The upper hinge of a 25 kg oven door hangs on this part, which also carries the door's stop. The datum is the cabinet's upper front corner on the hinge side. Two M6 bolts enter the front panel 20 and 52 mm in from the side and 35 below the roof. An upright hinge pin stands 18 mm in and 52 ahead of the panel, and a pin with a rubber buffer 15.9 in and 17.4 ahead; both have 8 mm spigots. Nothing may rise above the roof, and the door's bush begins 5.5 mm below it. The door's face lies 65 ahead. The door's weight pulls with 120 N. When someone leans on the fully opened door, the buffer takes 1.2 kN and the hinge pin as much the other way, on lines 26 mm apart. Make 600 a year.

The stop decides the strength: 1.2 kN × 26 mm = 31 N m tries to twist the bracket about an upright axis. With bolts 32 mm apart that puts about 1 kN on one of them, easy for M6.

An angle of 5 mm sheet fits the 5.5 mm between roof and bush. The arm reaches 63 mm, short of the door's face, and the leg hangs 47 down, 12 below its bolts. Both are 56 wide, centred on the bolts.

The inside bend radius is 6.5, so the bend ends 11.5 mm from the panel. The buffer pin's hole begins 13.4 mm out, just clear of it. Its edge keeps 3.9 mm of metal at the side, the narrowest place. Both 8 mm holes are drilled in a jig after bending, since the bend's tolerance would otherwise shift the hinge line.

Stainless 304 needs no paint, which the pins' welds would burn.

CAD program (FreeCAD, mm):

```python
"""Upper hinge bracket.

The origin is on the roof's front edge, midway between the bolts and 36 in from the cabinet's corner; x runs away from the hinge side, y toward the door and z up.
"""

import math
import FreeCAD as App
import Part
from FreeCAD import Vector

BOTH = (-1, 1)
CLEAR = {3: 3.4, 4: 4.5, 5: 5.5, 6: 6.6, 8: 9}
DEPTH = 625
DOOR_Y = 690
PIVOT_X = 18
PIVOT_Y = 677
DOOR_SWING = 225
HINGE_X, HINGE_W, HINGE_T, HINGE_REACH, HINGE_BEND = 36, 56, 5, 63, 6.5
HINGE_LEG, HINGE_BOLT_AT, HINGE_BOLT_SPAN = 47, 35, 32
HINGE_PIN = 10
PIN_STEP = 2
STOP_LEVER = 26  # the door's face meets a buffer on each bracket while it is 11 from the cabinet's corner, where the light's cable passes
BUFFER_D = 20


def polar(radius, angle):
    return radius * math.cos(math.radians(angle)), radius * math.sin(math.radians(angle))


def folded(reach, leg, t, r, x):
    """The section of a sheet of thickness t, bent to the inside radius r, on the plane at x."""
    c = r + t  # the bend's centre, from both outer faces

    def point(y, z):
        return Vector(x, y, up * z)

    def bend(radius):
        return c - radius * math.sqrt(0.5)

    outer, inner = bend(c), bend(r)
    return Part.Face(Part.Wire([
        Part.LineSegment(point(0, leg), point(0, c)).toShape(),
        Part.Arc(point(0, c), point(outer, outer), point(c, 0)).toShape(),
        Part.LineSegment(point(c, 0), point(reach, 0)).toShape(),
        Part.LineSegment(point(reach, 0), point(reach, t)).toShape(),
        Part.LineSegment(point(reach, t), point(c, t)).toShape(),
        Part.Arc(point(c, t), point(inner, inner), point(t, c)).toShape(),
        Part.LineSegment(point(t, c), point(t, leg)).toShape(),
        Part.LineSegment(point(t, leg), point(0, leg)).toShape(),
    ]))


HINGE_PIVOT = (PIVOT_X - HINGE_X, PIVOT_Y - DEPTH)
HINGE_STOP = tuple(map(sum, zip(HINGE_PIVOT, polar(STOP_LEVER, DOOR_SWING), polar(DOOR_Y - PIVOT_Y + BUFFER_D / 2, DOOR_SWING + 90))))
up = -1

bracket = folded(HINGE_REACH, HINGE_LEG, HINGE_T, HINGE_BEND, -HINGE_W / 2).extrude(Vector(HINGE_W, 0, 0))
corners = [e for e in bracket.Edges
           if e.CenterOfMass.y > HINGE_REACH - 0.01 and abs(e.Length - HINGE_T) < 0.01]
bracket = bracket.makeFillet(4, corners)

holes = [Part.makeCylinder(CLEAR[6] / 2, HINGE_T, Vector(s * HINGE_BOLT_SPAN / 2, 0, up * HINGE_BOLT_AT), Vector(0, 1, 0))
         for s in BOTH]
holes += [Part.makeCylinder((HINGE_PIN - PIN_STEP) / 2, HINGE_T, Vector(x, y, 0), Vector(0, 0, up))
          for x, y in (HINGE_PIVOT, HINGE_STOP)]

result = bracket.cut(holes)
Part.show(result)
```
